Clear tubes full of hockey pucks stand upright on a rotating ring, and each needs a socket at its foot. The tube measures 88.9 mm outside and 82.55 mm inside; the pucks are 76.2 mm and must fall through freely. The ring is 6.35 mm thick, with an 88 mm hole under each tube, and its lower face slides on a flat floor. Neighbouring tubes stand 96.6 mm apart between centres. The load is the tube's own weight and the knocks of refilling. With 24 in each machine, 48 are needed a year.

Spacing governs the outside: 96 mm leaves 0.6 mm between neighbours. I turn the socket from thick PVC tube in two set-ups, since 48 a year don't justify a mould.

A spigot of 87.7 mm drops into the ring's hole and gives a joint for glue. It is 6 mm long, so it stays 0.35 mm clear of the sliding face. Above it, a ledge 8 mm up carries the tube, and 29 mm of wall round the tube keeps it upright. The tube's seat is 89.2 mm, which leaves 3.4 mm of wall.

The bore is 81 mm. A 0.8 mm chamfer at the ledge brings it out to the tube's bore, so that a falling puck finds no step. One 5 mm cross hole takes a threaded insert for the screw that retains the tube.

CAD program (build123d, mm):

```python
"""Collar."""

from math import ceil, dist
from typing import NamedTuple
from build123d import *

DRILL_POINT = 0.3  # height of a 118 degree point, in diameters
LEAD_IN = 0.4  # chamfer at the mouth of a reamed hole
X = Vector(1, 0, 0)
ON_END = (Align.CENTER, Align.CENTER, Align.MIN)


class Holes(NamedTuple):
    """Like holes that enter at the spots and run along one direction."""
    spots: list
    along: Vector
    d: float
    depth: float
    blind: bool = False
    pitch: float = 0  # of a tapped hole
    reamed: bool = False
    sunk: float = 0  # mouth of a countersink

    @property
    def mouth(self):
        return self.d + 2 * LEAD_IN if self.reamed else self.sunk


def pilot_of(holes):
    """Diameter and depth of the drill that goes first."""
    if holes.pitch:
        return round(holes.d - holes.pitch + 0.01, 1), holes.depth + 3 * holes.pitch
    if holes.reamed:
        return (ceil(2 * holes.d) / 2 - 0.5 if holes.d > 13 else round(holes.d - 0.3, 1)), holes.depth + 0.5
    return holes.d, holes.depth


def drill(*patterns):
    """Cuts the holes in the part that is being built."""
    for holes in patterns:
        with Locations(*[Plane(spot, z_dir=holes.along) for spot in holes.spots]):
            Cylinder(holes.d / 2, holes.depth, align=ON_END, mode=Mode.SUBTRACT)
            if holes.mouth:
                Cone(holes.mouth / 2, 0, holes.mouth / 2, align=ON_END, mode=Mode.SUBTRACT)
            if holes.blind:
                d, depth = pilot_of(holes)
                Cylinder(d / 2, depth, align=ON_END, mode=Mode.SUBTRACT)
                with Locations((0, 0, depth)):
                    Cone(d / 2, 0, DRILL_POINT * d, align=ON_END, mode=Mode.SUBTRACT)


def outline(points, plane=Plane.XY):
    """A polygon; a third number rounds that corner."""
    with BuildSketch(plane) as sketch:
        Polygon(*[p[:2] for p in points], align=None)
        for x, y, radius in (p for p in points if len(p) > 2):
            fillet(sketch.vertices().sort_by_distance((x, y, 0))[0], radius)
    return sketch.sketch


def chamfered(profile):
    """The corners (r, z) of a turned profile; a third number chamfers that corner."""
    points = []
    for k, p in enumerate(profile):
        for q in (profile[k - 1], profile[(k + 1) % len(profile)]) if len(p) > 2 else ():
            points.append(tuple(a + (b - a) * p[2] / dist(p[:2], q[:2]) for a, b in zip(p[:2], q[:2])))
        if len(p) == 2:
            points.append(p)
    return points


def turn(profile):
    """Adds a body of revolution about Z to the part that is being built."""
    revolve(outline(chamfered(profile), Plane.XZ), Axis.Z)


TUBE_D = 88.9
RING_HOLE_D = 88
COLLAR_D = 96
COLLAR_H = 37
COLLAR_BORE = 81
COLLAR_SEAT = 8
COLLAR_SPIGOT = 6
COLLAR_SCREW_Z = 25
COLLAR_INSERT_D = 5
COLLAR = [(COLLAR_BORE / 2, -COLLAR_SPIGOT), (RING_HOLE_D / 2 - 0.15, -COLLAR_SPIGOT, 0.5), (RING_HOLE_D / 2 - 0.15, 0), (COLLAR_D / 2, 0), (COLLAR_D / 2, COLLAR_H, 0.5),
          (TUBE_D / 2 + 0.15, COLLAR_H, 0.8), (TUBE_D / 2 + 0.15, COLLAR_SEAT), (COLLAR_BORE / 2, COLLAR_SEAT, 0.8)]
COLLAR_HOLES = [Holes([(COLLAR_D / 2, 0, COLLAR_SCREW_Z)], -X, COLLAR_INSERT_D, 5)]

with BuildPart() as part:
    turn(COLLAR)
    drill(*COLLAR_HOLES)

result = part.part
```
